- Holds the right side of a floor scrubber's tilting handle to the machine's rear tower. An opposite plate shares the load.
- Datum: the handle's pivot axis, x back, z up; y from the machine's centre line.
- Tower: mounting plane at y 148.5, with M8 bolts at (x, z) = (-101, -53), (-65, -53) and (-83, -168).
- Pivot: an M10 rod at (0, 0). A tube round it ends at y 119, and the plate is clamped against that end.
- Lock: a sprung 11 mm pin slides outwards to y 123. It must hold the handle at 0, 7 and 14° of tilt. At 0° it stands at (107, -103), and it swings down with the handle.
- Load: the operator pushes forwards with 250 N at (183, 98).
- Indoors, splashed.
- 2,000 a year.

The tower's plane and the pivot tube's end are 29.5 mm apart, so the plate needs a step. It is 4 mm S235 steel, laser cut, folded twice into a 25.5 mm joggle and powder coated. The front part lies on the tower at y 148.5, and the rear part's inner face lies on the tube at y 119.

The push gives 250 N x 98 mm = 24.5 Nm about the pivot. The pins sit 148.5 mm from it, so they share 165 N, or about 82 N at each plate. That is little for 4 mm steel. Easy entry sets the size of the lock holes: 11.8 mm for the 11 mm pin. Three of them lie 7° apart on the arc, with 6.3 mm of steel between neighbours.

The pivot hole is 10.5 mm, and the three bolt holes are 9 mm. The outline follows the holes and leaves out the rest of the sheet.

The model, in CadQuery:

```python
"""Right plate."""

import math

import cadquery as cq

BAY_Y = 150
T = 4
LIP = 1.5
EYE = 10.5
CLEAR = 9
LOCK_HOLE = 11.8
TILT, TILTS, LOCK, SIDE_PLATE = (1053, 0, 868), (0, 7, 14), (107, -103), 123  # console pivot and lock

TOWER_NUTS, LOW_TOWER_NUTS = [(952, 815), (988, 815)], [(970, 700)]  # x, z


def outline(rows):
    """A sketch from rows of (x, y, corner radius)."""
    points = [r[:2] for r in rows]
    sketch = cq.Sketch().polygon([*points, points[0]])
    for x, y, radius in rows:
        if radius:
            sketch = sketch.vertices(cq.selectors.NearestToPointSelector((x, y, 0))).fillet(radius).reset()
    return sketch


def bore(sites, d):
    """Cutters for holes along Y at (x, z)."""
    return cq.Workplane("XZ").pushPoints(sites).circle(d / 2).extrude(-200)


outer, inner = BAY_Y - LIP - T / 2, SIDE_PLATE - T / 2

# bent sheet: inner radius T, outer radius 2 * T
sheet = (
    cq.Workplane("XY", origin=(0, 0, -230))
    .placeSketch(
        outline(
            [
                (-118, outer - T / 2, 0),
                (-35 - T / 2, outer - T / 2, T),
                (-35 - T / 2, inner - T / 2, 2 * T),
                (130, inner - T / 2, 0),
                (130, inner + T / 2, 0),
                (-35 + T / 2, inner + T / 2, T),
                (-35 + T / 2, outer + T / 2, 2 * T),
                (-118, outer + T / 2, 0),
            ]
        )
    )
    .extrude(250)
)

side = (
    cq.Workplane("XZ")
    .placeSketch(
        outline(
            [
                (-116, -28, 8),
                (-116, -190, 8),
                (-8, -190, 12),
                (70, -156, 20),
                (124, -108, 12),
                (112, -88, 12),
                (20, -56, 20),
                (14, 14, 13),
                (-14, 14, 13),
                (-17, -28, 4),
            ]
        )
    )
    .extrude(-200)
)

nuts = [(x - TILT[0], z - TILT[2]) for x, z in TOWER_NUTS + LOW_TOWER_NUTS]
locks = [
    (
        LOCK[0] * math.cos(math.radians(a)) + LOCK[1] * math.sin(math.radians(a)),
        LOCK[1] * math.cos(math.radians(a)) - LOCK[0] * math.sin(math.radians(a)),
    )
    for a in TILTS
]

result = (
    sheet.intersect(side)
    .cut(bore(nuts, CLEAR))
    .cut(bore([(0, 0)], EYE))
    .cut(bore(locks, LOCK_HOLE))
)
```
